- Lifts one corner of a 118 g indoor drone; turns clockwise seen from above.
- Thrust: 0.29 N hovering, 0.60 N at 27,500 rpm, with 3.5 mN m at the shaft. A fresh battery gives up to 30,500 rpm.
- Datum: the motor's seat face on the rotor axis, mm.
- Motor spigot: 3.2 round, 3.8 tall, with two opposite flats 1.25 from the axis. Anticlockwise motors have three such flats, and this propeller must not go on them.
- Clamp cap on top: 7.2 across, underside at 5.3, with a 4.4 boss reaching 1.2 down; M1.6 screw through it.
- A bumper rail passes below, its top at 0.1, from radius 21.5 outward.
- Swept diameter: at most 85.
- It will hit furniture, and people stand near it.
- 100,000 a year.

It will strike things at speed, so I mould it in nylon, which bends where a stiffer plastic would shatter.

Two blades sweep 68 mm. The chord is widest, 9.5 mm, at a radius of 16 mm. Twist falls from a slope of 0.35 there to 0.18 at the tip, which keeps the pitch near 35 to 38 mm over the working part of the blade. Thickness falls from 1.4 mm near the hub to 0.9 mm at the tip. A blade weighs about 0.24 g and pulls with some 43 N at 30,500 rpm, the top speed on a fresh battery; over roughly 6 mm² near the hub that is 7 MPa. Round stubs stiffen the blade roots.

The edges are 0.5 mm blunt, so that the mould fills and they cut less. Over the rail the blades stay about 2 mm clear.

The bore copies the two flats with 0.04 mm of interference, so the propeller presses on without rattle. It is 2.46 mm across the flats, and a three-flat spigot measures at least 2.85 mm, so the wrong motor refuses it.

CAD program (build123d, mm):

```python
"""Clockwise propeller. The motor's seat face lies at z = 41.7."""

import functools
import math
from build123d import *

ADD = Mode.ADD
CUT = Mode.SUBTRACT
PLAY, LEAD_IN = 0.1, 0.3
SPIGOT_D = 3.2
SPIGOT_FLAT_R = 1.25
SPIGOT_GRIP = 0.04
CW_FLATS = 2
HUB_D = 7.2
HUB_Z = (41.7, 47)
CAP_SPIGOT = (4.4, 1.2)
BLADE = [(2.6, 1.7, -2.1, 44.6, 0.72, 1.9), (6, 2.9, -3.7, 44.6, 0.56, 1.4), (10, 3.7, -4.7, 44.7, 0.45, 1.2), (16, 4, -5, 44.9, 0.35, 1.1),
         (23, 3.6, -4.6, 45.2, 0.25, 1), (29, 3, -3.6, 45.3, 0.2, 0.95), (33.9, 2.3, -2.5, 45.3, 0.18, 0.9)]
NECK, NECK_Z = [(0, 3), (1.3, 3), (1.3, 4.4), (0.9, 5.2), (0, 5.6)], 45.5  # the round stub at a blade's root
BLADE_LAND = 0.5  # height of the blunt edges, which a mould fills


def corner(before, at, after, r):
    """Start, middle and end of the arc of radius r that rounds a corner."""
    u, v = (before - at).normalized(), (after - at).normalized()
    half = math.acos(max(-1, min(1, u.dot(v)))) / 2
    return at + u * (r / math.tan(half)), at + (u + v).normalized() * (r / math.sin(half) - r), at + v * (r / math.tan(half))


def shape(points, z=0, inset=0, on=Plane.XY):
    """A sketch through corners (x, y) or (x, y, radius), drawn in by inset."""
    p = [Vector(q[0], q[1], z) for q in points]
    ring = lambda items: zip(items[-1:] + items[:-1], items, items[1:] + items[:1])
    up = Vector(0, 0, math.copysign(1, sum(b.cross(c).Z for _, b, c in ring(p))))
    normals = [(up.cross(b - a).normalized(), up.cross(c - b).normalized()) for a, b, c in ring(p)]
    p = [b + (m + n) * (inset / (1 + m.dot(n))) for b, (m, n) in zip(p, normals)]
    arcs = [corner(*three, q[2]) if len(q) > 2 and q[2] else (three[1],) for three, q in zip(ring(p), points)]
    edges = []
    for arc, following in zip(arcs, arcs[1:] + arcs[:1]):
        edges += [Edge.make_three_point_arc(*arc)] * (len(arc) > 1) if len(arc) > 1 else []
        edges.append(Edge.make_line(arc[-1], following[0]))
    return Face(Wire(edges)).moved(on.location)


def turn(profile, places=((0, 0),), mode=ADD, on=Plane.XY):
    """A profile (r, z) revolved about upright axes."""
    for x, y in places:
        frame = Plane(on.from_local_coords((x, y, 0)), x_dir=on.x_dir, z_dir=-on.y_dir)
        revolve(shape(profile, on=frame), Axis(frame.origin, on.z_dir), mode=mode)


def hole(places, d, z0, z1, draft=0, on=Plane.XY, lead=0):
    """Holes from z0 to z1, with a lead-in at z0."""
    down = math.copysign(lead, z1 - z0)
    turn([(0, z0), (d / 2 + lead, z0), *([(d / 2, z0 + down)] if lead else []), (d / 2 - draft * abs(z1 - z0), z1), (0, z1)], places, CUT, on)


def spigot(flats, grip=0):
    """A propeller's seat: round, with evenly spaced flats."""
    with BuildSketch() as sketch:
        Circle((SPIGOT_D - grip) / 2)
        with PolarLocations(SPIGOT_FLAT_R - grip / 2 + 0.5, flats, 90):
            Rectangle(1, SPIGOT_D, mode=CUT)
    return sketch.sketch


def mirrored(piece, plane=Plane.XZ):
    with BuildPart() as other:
        add(piece.mirror(plane))
    return other.part


ALONG_X = Plane.YZ  # sketch (y, z), extruded along x
MIDDLE = [(0, 0)]


def blade_edges(row):
    """Trailing and leading edge (y, z) of a blade's row."""
    _, lead, trail, z, slope, _ = row
    return [(y, z + slope * (y - (lead + trail) / 2)) for y in (trail, lead)]


def blade_section(row):
    (y0, z0), (y1, z1) = blade_edges(row)
    x, thick, land = row[0], row[5], BLADE_LAND / 2
    at = lambda share, up: Vector(x, y0 + (y1 - y0) * share, z0 + (z1 - z0) * share + up)
    back = Edge.make_spline([at(0, land), at(0.25, 0.58 * thick), at(0.6, 0.75 * thick), at(0.87, 0.56 * thick), at(1, land)], parameters=[0, 0.25, 0.6, 0.87, 1])
    face = Edge.make_spline([at(1, -land), at(0.8, -0.28 * thick), at(0.4, -0.26 * thick), at(0, -land)], parameters=[0, 0.2, 0.6, 1])
    return Face(Wire([back, Edge.make_line(at(1, land), at(1, -land)), face, Edge.make_line(at(0, -land), at(0, land))]))


def propeller(flats):
    """It turns anticlockwise, seen from above."""
    (z0, z1), r, seat = HUB_Z, HUB_D / 2, HUB_Z[1] - CAP_SPIGOT[1] - PLAY
    with BuildPart() as piece:
        turn([(0, z0), (r - 0.04, z0), (r, BLADE[0][3]), (r - 0.03, z1), (0, z1)])
        for angle in (0, 180):
            loft([blade_section(row).rotate(Axis.Z, angle) for row in BLADE])
            turn(NECK, [(0, NECK_Z)], on=ALONG_X.rotated((0, 0, angle)))
        hole(MIDDLE, CAP_SPIGOT[0] + PLAY, z1, seat, lead=LEAD_IN)
        extrude(spigot(flats, SPIGOT_GRIP).moved(Location((0, 0, z0))), seat - z0, mode=CUT)
        turn([(0, z0), (SPIGOT_D / 2 + LEAD_IN, z0), (SPIGOT_FLAT_R - 0.2, z0 + 0.85), (0, z0 + 0.85)], mode=CUT)
    return piece.part


@functools.cache
def make_propeller_cw():
    return mirrored(propeller(CW_FLATS))


result = make_propeller_cw()
```
